A treatment head turns under a square carriage plate. To fix its heading, a small hand lever screws a brass-tipped M6 stud against the rim of the turning flange. Something has to hold that stud.

Datum: the stud's axis, level with the middle of the rim, where it crosses the carriage plate's rear face.

- The flange's rim is 8.5 mm in front of the datum. The stud is 20 mm long from its tip to the lever's hub.
- The carriage plate's rear face spans from 3.5 to 25 mm above the axis. It has M5 threads 15 mm up, at ±8 mm, 12 mm deep.
- Another plate lies directly above it.
- Clamping by hand pushes the stud back with about 1.7 kN.
- The lever needs a sixth of a turn to release.
- 24 a year are needed.

The stud's axis is below the carriage plate, so the holder must hang down behind it and resist being levered off. A plain block of 6061-T6 does this: 30 x 32 mm and 10 mm thick, sawn from flat bar, then drilled and tapped in a jig.

The thickness answers two demands. It gives the M6 stud 10 mm of thread, and it leaves 1.5 mm between block and hub with the tip on the rim, so the lever can still tighten. It also carries the bending: 1.7 kN × 15 mm on the 19 mm of width left by the screw holes is about 80 MPa.

The block rises 9 mm above its M5 screws, ending 1 mm under the next plate. That upper edge is the heel it levers on: 1.7 × 24 / 9 = 4.5 kN, or 2.3 kN a screw. A shorter heel would load the screws more. Below the stud, 5 mm of metal is left under the thread.

The model, in CadQuery:

```python
"""Turn lock. Reaches down behind the carriage plate, and holds the lever whose brass tip bears on the turn flange's rim.

The origin is the brief's datum; as fitted, y points up and z to the rear.
"""

import cadquery as cq

BOTH = (-1, 1)
CLEAR = {3: 3.4, 4: 4.5, 5: 5.5, 6: 6.6, 8: 9, 12: 13}
TURN_LOCK_SIZE, TURN_LOCK_BOLT = (30, 32, 10), (8, 15)  # behind the carriage plate; its screws are measured from the lock's thread

TURN_LOCK_SPOTS = [(s * TURN_LOCK_BOLT[0], TURN_LOCK_BOLT[1]) for s in BOTH]
TURN_LOCK_FROM = -TURN_LOCK_SIZE[1] / 4

lock = (
    cq.Workplane("XY", origin=(0, TURN_LOCK_FROM, 0))
    .box(*TURN_LOCK_SIZE, centered=(True, False, False))
    .faces(">Z")
    .workplane(origin=(0, 0, 0))
    .pushPoints(TURN_LOCK_SPOTS)
    .hole(CLEAR[5])
    .faces(">Z")
    .workplane(origin=(0, 0, 0))
    .hole(6)  # tap
)

result = lock
```
